A generator's load cable enters through a recess in the rear panel, into a closed box where its cores fan out. This part is the wall between recess and box, and holds the cable gland.

x is inward from the panel's inner face; z from the top edge of the recess's opening.

- Box: 110 wide inside; the part is welded to its sides and floor
- Floor: at z = −96 by the panel, rising inward at 18 degrees
- The recess's roof must meet the panel at z = 0
- Gland M40 × 1.5: 53 across flats outside, nut 50 inside, for walls up to 5 thick
- The cable arrives from outside, rising at 30 degrees
- Box's back wall at x = 116; cores need room to bend before it
- Rain reaches the recess
- 1,200 a year

The gland should face the cable, so that its seal isn't pulled to one side. For a cable rising at 30 degrees the wall must lean 60 degrees from level. The gland then looks outward and down, and rain can't stand on it.

One strip of 1.5 steel does both jobs with a single bend: the leaning wall, 89 long, and a level ledge of 14 that runs to the panel at z = 0 and roofs the recess.

The wall's foot stands on the floor at x = 58, which leaves 58 behind it to the box's back for the cores. The 40.3 hole sits in the middle of the slope, so the gland's corners, 61 across, keep 14 from either end.

It is laser-cut with the hole, bent, and welded in at the full 110 width.

CAD program (CadQuery, mm):

```python
"""Gland plate.

Here x runs outward: the panel's inner face is at x = BACK, and the top edge of the recess's opening at z = GLAND_PLATE_TOP.
"""

from math import cos, radians, sin, tan
import cadquery as cq

LENGTH = 1960
SKIN = 1.5
BACK = LENGTH - SKIN
BEND_R = {1: 1, 1.5: 2, 2: 2, 3: 3, 4: 5, 5: 6, 6: 8}  # inside radius by thickness
CABLE_BOX_X = 1842
CABLE_BOX_Y = (34, 144)
CABLE_FLOOR_Z = 650
CABLE_FLOOR_SLOPE = 18
GLAND_PLATE_X, GLAND_PLATE_TOP, GLAND_PLATE_SLOPE = 1900, 708.5, 60  # the load gland looks out and down, so the cable comes straight in


def cable_floor(x):
    """The point (x, z) on the cable box's floor."""
    return x, CABLE_FLOOR_Z - (x - CABLE_BOX_X) * tan(radians(CABLE_FLOOR_SLOPE))


PLATE_FOOT = cable_floor(GLAND_PLATE_X)
PLATE_KNEE = (GLAND_PLATE_X + (GLAND_PLATE_TOP - PLATE_FOOT[1]) / tan(radians(GLAND_PLATE_SLOPE)), GLAND_PLATE_TOP)
MID_Y = sum(CABLE_BOX_Y) / 2
LOAD_GLAND = ((PLATE_FOOT[0] + PLATE_KNEE[0]) / 2, MID_Y, (PLATE_FOOT[1] + PLATE_KNEE[1]) / 2)

# The sheet's thickness lies up and to the left of the line from foot to knee to back
slope = radians(GLAND_PLATE_SLOPE)
normal = (-sin(slope), 0, cos(slope))
outer_foot = (PLATE_FOOT[0] + SKIN * normal[0], PLATE_FOOT[1] + SKIN * normal[2])
outer_knee = (PLATE_KNEE[0] - SKIN * tan(slope / 2), GLAND_PLATE_TOP + SKIN)

wall = (
    cq.Workplane("XZ", origin=(0, CABLE_BOX_Y[0], 0))
    .polyline([
        PLATE_FOOT,
        PLATE_KNEE,
        (BACK, GLAND_PLATE_TOP),
        (BACK, GLAND_PLATE_TOP + SKIN),
        outer_knee,
        outer_foot,
    ])
    .close()
    .extrude(-(CABLE_BOX_Y[1] - CABLE_BOX_Y[0]))
    .edges(cq.selectors.NearestToPointSelector((PLATE_KNEE[0], MID_Y, PLATE_KNEE[1])))
    .fillet(BEND_R[SKIN])
    .edges(cq.selectors.NearestToPointSelector((outer_knee[0], MID_Y, outer_knee[1])))
    .fillet(BEND_R[SKIN] + SKIN)
)

# gland hole M40
gland_hole = (
    cq.Workplane(cq.Plane(origin=LOAD_GLAND, xDir=(0, 1, 0), normal=normal))
    .circle((40 + 0.3) / 2)
    .extrude(SKIN)
)

result = wall.cut(gland_hole)
```
